- What it does: frames the front of a six-port sheet-metal cage and gives a conductive gasket a flat, grounded face.
- Datum: x from that face (rearward negative), y from the middle, z from the board's top.
- Cage front: 114.25 wide, 9.4 high, centred on z 5.05, its edge at x -0.2. Springs on its outside bridge gaps of 0.15.
- Five walls, 0.25 thick, cross the opening at y 0, ±19, ±38. Modules up to 18.45 wide pass between them. Each wall has ears 0.4 high at z 0 and 10.1, to be folded 1.4 long against the front, and heels that can back the part at x -2 above and x -3.4 below.
- Two light pipes a port, underside z 12.7, with ribs 0.7 high that end 5 either side of the port's middle and must slide along x.
- Board edge: x -5. Room: y ±62, z -1.5 to 15.
- -55 to 105 °C; 50,000 a year.

A flat gasket face with posts on top is a casting, and zinc from a hot-chamber machine fills thin walls well. It is tin plated for contact. The rim is 117 x 12.8 mm and 2 mm thick.

I leave one mouth for all six ports. Between two of the widest modules there is 19 - 18.45 = 0.55 mm, less than the 0.6 mm that a cast web needs. The mouth is 114.55 x 9.7 mm at the back, 0.15 mm clear of the cage all round, and its 1.5° draft opens it toward the front.

The lower rail is only 1.2 mm high, so a sill deepens it to 3.4 mm, where the walls' heels back it. At each wall a recess 0.6 mm deep takes the folded ears below the gasket's face.

Two posts a port rise to z 14.4. Grooves in their inner sides, 1 mm high, guide the pipes' ribs with 0.3 mm of play above.

CAD program (FreeCAD, mm):

```python
"""Front flange. Die-cast rim that carries the host's gasket, with two grooved posts for each port's pair of light pipes."""

import math

import FreeCAD as App
import Part
from FreeCAD import Vector

PORTS = 6
PITCH = 19
PORT_H = 8.9
ROOF = 9.75
T = 0.25
CEILING = ROOF - T
FLOOR = CEILING - PORT_H
MID_Z = FLOOR + PORT_H / 2
SIDE_Y = PORTS * PITCH / 2  # middle of a side wall
PORT_YS = [(i + 0.5) * PITCH - SIDE_Y for i in range(PORTS)]
DIVIDER_YS = [y + PITCH / 2 for y in PORT_YS[:-1]]
SLIT = 0.3
PLAY = 0.2
HAIR = 0.05
EAR_H = 0.4
FLANGE_W, FLANGE_BOTTOM, FLANGE_TOP, FLANGE_T, FLANGE_R, FLANGE_EDGE = 117, -1, 11.8, 2, 1.2, 0.25
SILL_D, DRAFT, MOUTH_PLAY = 3.4, 1.5, 0.15
MOUTH_W, MOUTH_H = 2 * (SIDE_Y + MOUTH_PLAY) + T, PORT_H + 2 * (T + MOUTH_PLAY)
RECESS_W, RECESS_D, EAR_SLOT, TOP_RECESS_Y, TOP_RECESS_W = 5, 0.6, 1, 5.2, 3.4
POST_Y, POST_W, POST_R, POST_TOP, POST_FRONT = 5.4, 2, 0.4, 14.4, -0.4
CLIP_TOP = 12.1
PIPE_UNDER = CLIP_TOP + 0.6  # the light pipes' underside; 0.6 is room for the front bar of each heat sink's spring clip to rise
RIB_Y, RIB_H = 5, 0.7


def outline(x, width, height, radius):
    w, h = width / 2, height / 2
    if not radius:
        return Part.makePolygon([Vector(x, y, z) for y, z in [(w, -h), (w, h), (-w, h), (-w, -h), (w, -h)]])
    a, b = w - radius, h - radius
    m = radius * math.sqrt(0.5)  # from a corner's centre to the middle of its arc
    ends = [(w, -b), (w, b), (a, h), (-a, h), (-w, b), (-w, -b), (-a, -h), (a, -h)]
    ends = [Vector(x, y, z) for y, z in ends]
    middles = [(a + m, b + m), (-a - m, b + m), (-a - m, -b - m), (a + m, -b - m)]
    edges = []
    for i, (y, z) in enumerate(middles):
        start, corner, after = ends[2 * i], ends[2 * i + 1], ends[(2 * i + 2) % 8]
        edges.append(Part.LineSegment(start, corner).toShape())
        edges.append(Part.Arc(corner, Vector(x, y, z), after).toShape())
    return Part.Wire(edges)


def drafted(centres, width, height, length, draft, radius=0):
    """Blocks from the flange's back, centred on (y, z) points, that narrow along their length (widen if draft < 0)."""
    inset = abs(length) * math.tan(math.radians(draft))
    start = outline(-FLANGE_T, width, height, radius)
    end = outline(length - FLANGE_T, width - 2 * inset, height - 2 * inset, radius and radius - inset)
    block = Part.makeLoft([start, end], True, True)
    return [block.translated(Vector(0, y, z)) for y, z in centres]


ear_span = MOUTH_H + 2 * (EAR_H + HAIR)
flange = drafted(
    [(0, (FLANGE_BOTTOM + FLANGE_TOP) / 2)], FLANGE_W, FLANGE_TOP - FLANGE_BOTTOM, FLANGE_T, DRAFT, FLANGE_R
)[0]
front = max(flange.Faces, key=lambda face: face.CenterOfMass.x)
flange = flange.makeFillet(FLANGE_EDGE, front.Edges)

# Unbroken sill under the floor, ahead of the board's edge
sill_top = MID_Z - MOUTH_H / 2
flange = flange.fuse(
    drafted(
        [(0, (FLANGE_BOTTOM + sill_top) / 2)],
        FLANGE_W - 2 * FLANGE_R,
        sill_top - FLANGE_BOTTOM,
        FLANGE_T - SILL_D,
        DRAFT,
    )
)

# Posts, and their grooves
post_centres = [(y + s * POST_Y, (ROOF + POST_TOP) / 2) for y in PORT_YS for s in (-1, 1)]
flange = flange.fuse(drafted(post_centres, POST_W, POST_TOP - ROOF, FLANGE_T + POST_FRONT, DRAFT, POST_R))
groove_h = RIB_H + SLIT
groove_centres = [(y, PIPE_UNDER + groove_h / 2) for y in PORT_YS]
flange = flange.cut(drafted(groove_centres, 2 * (RIB_Y + PLAY), groove_h, FLANGE_T, -DRAFT))

# Mouth; at each divider a groove and a recess for its ears; two more recesses in the top rail
flange = flange.cut(drafted([(0, MID_Z)], MOUTH_W, MOUTH_H, FLANGE_T, -DRAFT, SLIT))
ear_bottom = MID_Z - ear_span / 2
ear_slots = [
    Part.makeBox(SILL_D, EAR_SLOT, ear_span, Vector(-SILL_D, y - EAR_SLOT / 2, ear_bottom)) for y in DIVIDER_YS
]
recesses = [
    Part.makeBox(RECESS_D, RECESS_W, ear_span, Vector(-RECESS_D, y - RECESS_W / 2, ear_bottom)) for y in DIVIDER_YS
]
top_recesses = [
    Part.makeBox(RECESS_D, TOP_RECESS_W, ear_span / 2, Vector(-RECESS_D, s * TOP_RECESS_Y - TOP_RECESS_W / 2, MID_Z))
    for s in (-1, 1)
]

result = flange.cut(ear_slots).cut(recesses).cut(top_recesses).removeSplitter()
Part.show(result)
```
